The linkage pins of a grapple must neither creep out nor turn in the jaw's ribs. This part gives each pin its hold.

What it meets:
- the pin, 34.95 mm in diameter, which can be cross-drilled;
- a steel rib 20 mm thick, on whose face it sits and to which it can be welded;
- at four of its five places, the flange of a brace's bush, which turns 18.5 mm away from that face.

If a brace runs dry, it tries to turn the pin with about 165 N m. The joint works in mud and is struck by stones, so nothing should stand out that can be knocked off. A fitter drives the pin out with a hammer and drift. 2,000 a year.

A slotted spring pin through collar and linkage pin stops both creeping and turning, and a drift drives it out. The collar is turned from hollow bar in S355, which welds readily to the rib.

It is 18 mm long, which leaves 0.5 mm to the turning flange. The 8 mm cross-hole is at the middle, with 5 mm of steel on each side.

The outside is 55 mm, the length of a standard spring pin, so the pin's ends lie flush and nothing can catch them. That gives a wall of 10 mm. At 165 N m, each end of the spring pin carries 165 / 0.035 = 4.7 kN, or 59 MPa on the wall. The 35 mm bore and the cross-hole are finished after welding, in line with the rib's own hole.

The part in build123d (millimetres):

```python
"""Pin collar."""

from typing import NamedTuple
from build123d import *

DRILL_POINT = 0.18  # by diameter
G14, G38, G12 = 13.16, 16.66, 20.96
TAP_DRILL = {G14: 11.8, G38: 15.25, G12: 19}
LINK_PIN_D = 35
COLLAR_D = 55
COLLAR_T = 18
NEAR = (0, -1, 0)


class Bore(NamedTuple):
    """A hole from its mouth along way. kind: blind, through, flat (counterbore) or fit (reamed); pitch: it is tapped; sink: it is countersunk so wide."""
    at: tuple
    way: tuple
    d: float
    depth: float
    kind: str = "blind"
    pitch: float = 0
    sink: float = 0

    @property
    def drill_d(self):
        return TAP_DRILL.get(self.d, round(self.d - self.pitch + 0.001, 1)) if self.pitch else self.d

    @property
    def drill_depth(self):
        return self.depth + (2 * self.pitch if self.kind == "blind" else 0)


def drill(holes, points=False):
    """points: blind and reamed holes end in the cone of a 140 degree drill."""
    cuts = [Solid.make_cylinder(d / 2, depth, Plane(h.at, z_dir=h.way)) for h in holes for d, depth in {(h.d, h.depth), (h.drill_d, h.drill_depth)}]
    tips = [Solid.make_cone(h.drill_d / 2, 0, DRILL_POINT * h.drill_d, Plane(h.at, z_dir=h.way).offset(h.drill_depth)) for h in holes if points and h.kind in ("blind", "fit")]
    sinks = [Solid.make_cone(h.sink / 2, 0, h.sink / 2, Plane(h.at, z_dir=h.way)) for h in holes if h.sink]
    add(cuts + tips + sinks, mode=Mode.SUBTRACT)


def rod(d, z0, z1, mode=Mode.ADD):
    with Locations((0, 0, (z0 + z1) / 2)):
        Cylinder(d / 2, z1 - z0, mode=mode)


def bore(d, z0, z1):
    rod(d, z0, z1, Mode.SUBTRACT)


def bevel(piece, size, *rims):
    """Chamfers the round edges (diameter, height) about z."""
    for d, z in rims:
        chamfer([e for e in piece.edges().filter_by(GeomType.CIRCLE) if abs(2 * e.radius - d) < 1e-3 and (e.arc_center - Vector(0, 0, z)).length < 1e-3], size)


def bush(outside, inside, length):
    with BuildPart() as piece:
        rod(outside, 0, length)
        bore(inside, 0, length)
        bevel(piece, 0.5, *[(d, z) for d in (outside, inside) for z in (0, length)])
    return piece.part


COLLAR_HOLES = [Bore((0, COLLAR_D / 2, COLLAR_T / 2), NEAR, 8, COLLAR_D, "through")]


def make_pin_collar():
    with BuildPart() as piece:
        add(bush(COLLAR_D, LINK_PIN_D, COLLAR_T))
        drill(COLLAR_HOLES)
    return piece.part


result = make_pin_collar() if callable(make_pin_collar) else make_pin_collar
```
